Two fans draw air through a steel panel, but weld pegs with raised flanges hold them 1.0 mm off its back. Air would leak round through that gap, and this part has to close it.
- Datum (mm): x from the panel's middle, z up from its lower edge.
- Fans: 40 square with 4 mm corner radii, bores 38, centres x=-21.5 and 20, z=21.2.
- Panel's air openings: 39 circles on the same centres, cut off at 36.4 high.
- Peg flanges: 4.5 diameter, 1.0 thick, at x=-5.5 and 4, z=37.2.
- Fan screws: 4 diameter, at x=-37.5 and 36, z=37.2.
- The panel bends back into a floor; the inside radius ends at z=1.8.
- Brackets limit the width to x=-43.5 to 40.5. Beyond x=-40.5 a cover lies at z=40.4.
- Flame-retardant; no load beyond fan pressure. 20,000 a year.

A flat gasket serves both fans in one piece: self-adhesive V0 polycarbonate, 1.0 mm thick like the peg flanges, cut with a steel-rule die.

The outline follows the two fans with 0.3 to spare at each side. It starts at z = 1.8, above the panel's bend, so that it lies flat. The 4 mm corner radii match the fans and keep the left corner under the cover.

Each window is a 38 mm circle, like the fan's bore, cut off at 36.4 high like the panel's openings. A full circle would leave a strip of only 0.4 along the lower edge; the flat leaves 1.2. Between the windows 3.5 remains.

Four holes of 4.8 clear the peg flanges by 0.15 all round and the screws by 0.4. One hole size does for both and leaves 1.2 of land towards the windows.

The part in OpenSCAD (millimetres):

```openscad
// Fan shim, drawn lying flat: x is the brief's x, y is the brief's z, and the thickness runs along z, from the fans (z=0) to the panel's back.

$fn = 96;

PANEL_H = 42.4;
PANEL_T = 1.2;
PANEL_BEND = 0.6;
MID_Z = PANEL_H / 2;
FANS_X = [-21.5, 20];
GUARD_FLATS = 36.4;
FAN = 40;
FAN_HOLES = 32;
FAN_BORE = 38;
STUD_FLANGE = 1;
SHIM_MARGIN = 0.3;
SHIM_HOLE = 4.8;  // the shim is as thick as the pegs' flanges
SIDES = [-1, 1];
FAN_SCREWS = [for (i = [0, 1]) [FANS_X[i] + SIDES[i] * FAN_HOLES / 2, MID_Z + FAN_HOLES / 2]];
FAN_PEGS = [for (i = [0, 1]) [FANS_X[i] - SIDES[i] * FAN_HOLES / 2, MID_Z + FAN_HOLES / 2]];

// The rim of the fans' shim, in the brief's x and z; it stands above the panel's bend.
left = FANS_X[0] - FAN / 2 - SHIM_MARGIN;
right = FANS_X[1] + FAN / 2 + SHIM_MARGIN;
low = PANEL_T + PANEL_BEND;
high = MID_Z + FAN / 2;
corner = (FAN - FAN_HOLES) / 2;

// The fans' bores, cut flat above and below.
module windows() {
    for (x = FANS_X)
        translate([x, MID_Z])
            intersection() {
                circle(d = FAN_BORE, $fn = 192);
                square([FAN, GUARD_FLATS], center = true);
            }
}

module shim() {  // it closes the gap between the panel and the fans
    linear_extrude(STUD_FLANGE)
        difference() {
            offset(r = corner)
                offset(delta = -corner)
                    translate([left, low])
                        square([right - left, high - low]);
            windows();
            for (p = concat(FAN_SCREWS, FAN_PEGS))
                translate(p)
                    circle(d = SHIM_HOLE);
        }
}

shim();
```
